The idler's slide blocks run between guide bars welded to the inside of the frame walls. A lower bar sticks out from the wall like a shelf, and I want its free edge held up.

Positions are y from the sprocket axis, z from the floor, u from the belt's centre:
- bar: 12 thick, y 1630 to 2115, u 85 to 125, underside at z 234
- roller rail below it: top at z 178, u 82 to 147, ending at y 1950
- wall edge beyond the rail: rises in a line to z 215 at y 2155
- two M16 bolt ends: stand about 1 above the rail at y 1660 and 1760, u 99

Stay outboard of u 70, where the idler's parts move. When the machine skids round, about 14 kN of side force at the ground, 290 below the idler axis, twists the idler between bars 210 apart. One lower bar then takes some 19 kN over a block 180 long, whose middle reaches y 2028. 1,200 a year.

A shelf loaded at its middle bends its own weld at the wall. Standing a plate under the free edge closes bar, wall and rail to a box. Ahead of the rail, plate and bar carry on as a T-beam.

The block's middle reaches 78 past the rail's end: 19,000 × 78 = 1.5 kN m. With a plate of 8 × 56 the T has about 8,600 mm³, which gives some 170 MPa even without the wall's help. That suits S355, laser cut flat.

The plate runs the bar's full 485. It is 56 high over the rail. From y 1950 its lower edge rises with the nose, leaving 26 at the front, so nothing hangs below the wall.

The bolt line falls on the plate, so two half-round scallops of radius 14 clear the M16 ends by 6 all round. They cost only a moment of cutting and let the bolts run right through the rail.

The part in FreeCAD (millimetres):

```python
"""Lower web. Between a lower guide bar and the rail; it rises with the nose, and is scalloped over the last roller's bolts.

Drawn flat: x is y from the sprocket axis, y is z from the floor, and the thickness, here 0 to 8, stands between u 91 and 99.
"""

import FreeCAD as App
import Part
from FreeCAD import Vector

AXIS_Z = 290  # height of the idler's axis
RAIL_T = 16
RAIL_Z = 162
RAIL_END = 1950
WALL_Z = RAIL_Z + RAIL_T
NOSE_Y = 2155
NOSE_Z = (215, 315)
GUIDE_BAR_Y = 1630
GUIDE_BAR_L = 485
GUIDE_BAR_T = 12
GUIDE_PLAY = 1
WEB_T = 8
WEB_SCALLOP_R = 14
ROLLER_COUNT, ROLLER_FIRST, ROLLER_SPACING = 6, 385, 265
ROLLER_Y = [ROLLER_FIRST + k * ROLLER_SPACING for k in range(ROLLER_COUNT)]
COLLAR_BOLT_X = 50
BLOCK_H = 86


def outline(points):
    """A flat figure through the points."""
    corners = [Vector(x, y, 0) for x, y in points]
    return Part.Face(Part.makePolygon(corners + corners[:1]))


GUIDE_BAR_Z = BLOCK_H / 2 + GUIDE_PLAY + GUIDE_BAR_T  # from the idler's axis to a bar's back

end, top = GUIDE_BAR_Y + GUIDE_BAR_L, AXIS_Z - GUIDE_BAR_Z
rise = (NOSE_Z[0] - WALL_Z) * (end - RAIL_END) / (NOSE_Y - RAIL_END)
web = outline([(GUIDE_BAR_Y, WALL_Z), (RAIL_END, WALL_Z), (end, WALL_Z + rise), (end, top), (GUIDE_BAR_Y, top)]).extrude(Vector(0, 0, WEB_T))
for k in (-1, 1):
    web = web.cut(Part.makeCylinder(WEB_SCALLOP_R, WEB_T + 2, Vector(ROLLER_Y[-1] + k * COLLAR_BOLT_X, WALL_Z, -1)))

result = web
Part.show(result)
```
